- Keeps drizzle and dust out from under a drone's electronics dome.
- Deck: flat, with a 54 mm opening in the middle. The dome's rim hangs 3.3 mm above it, 1 mm thick, with an outside radius of 105.6 mm. Two screws hold the dome.
- Four bolt heads, 5.5 mm across and 3 mm high, stand on the deck at x = ±104, y = ±16 mm from the dome's centre, right under the rim.
- Inside, a metal plate reaches to radius 99 mm, and two brackets stand on the deck out to 102.5 mm.
- The formed rim varies a little in height.
- The dome comes off for service and must seal again.
- 120 a year.

The rim is thin and uneven and is held at two points only, so the seal must yield under little force. Soft closed-cell EPDM foam does that. Open-cell foam would soak up the drizzle and, squeezed so lightly, let it through. It is laser-cut from sheet, so the ring comes out in one piece without a joint to leak.

- Thickness: 4.5 mm, squeezed to 3.3 mm by the rim. That is about a quarter, enough to follow an uneven edge.
- Width: radius 103 to 108 mm. The rim lands inside it with more than 1.5 mm to spare on both sides, and the brackets stay clear.
- Bolt heads: the 5 mm band is too narrow for them. It widens there into eyes, 11 mm outside with a 5.6 mm hole, which fit closely round the heads.

The rim passes 0.3 mm above each head, and a small gap stays there. The ring keeps out splashes, but it is not watertight. Dust and creeping water can pass at these four places, so the ring alone falls short of the brief. Greasing the heads is therefore part of fitting the dome: each head's hexagon socket is filled with silicone grease, and a dab about 1 mm high goes on top, spread out to the foam round it. The rim sinks about 0.7 mm into the grease and shuts the gap. It is renewed each time the dome comes off.

The dome breathes through the opening in the deck. Dust can rise there too, and no ring at the rim can stop it. The deck's designer is asked for a plug of coarse filter foam, 56 mm across and 10 mm thick, to be pressed into the opening and slit for the leads that pass there. It holds the dust back and still lets air through. The ring stays as it is, but until the plug is in, the dome isn't proof against dust.

The part in CadQuery (millimetres):

```python
"""Dome seal. A closed ring, squeezed a quarter by the rim, with an eye round each bolt head. The dome breathes through the middle of the deck."""

import cadquery as cq

BOTH = (1, -1)
LEG_X = 104
CLAMP_X = (48, LEG_X)
CLAMP_BOLT = 16
SEAL_R, SEAL_T, SEAL_EYE = (103, 108), 4.5, (11, 5.6)


def four(x, y):
    return [(sx * x, sy * y) for sx in BOTH for sy in BOTH]


CLAMP_BOLTS = [four(x, CLAMP_BOLT) for x in CLAMP_X]

eyes = cq.Workplane("XY").pushPoints(CLAMP_BOLTS[1]).circle(SEAL_EYE[0] / 2).extrude(SEAL_T)
bores = cq.Workplane("XY").pushPoints(CLAMP_BOLTS[1]).circle(SEAL_EYE[1] / 2).extrude(SEAL_T)

seal = (
    cq.Workplane("XY")
    .circle(SEAL_R[1])
    .circle(SEAL_R[0])
    .extrude(SEAL_T)
    .union(eyes)
    .cut(bores)  # grease on the head shuts the gap under the rim
)

result = seal
```
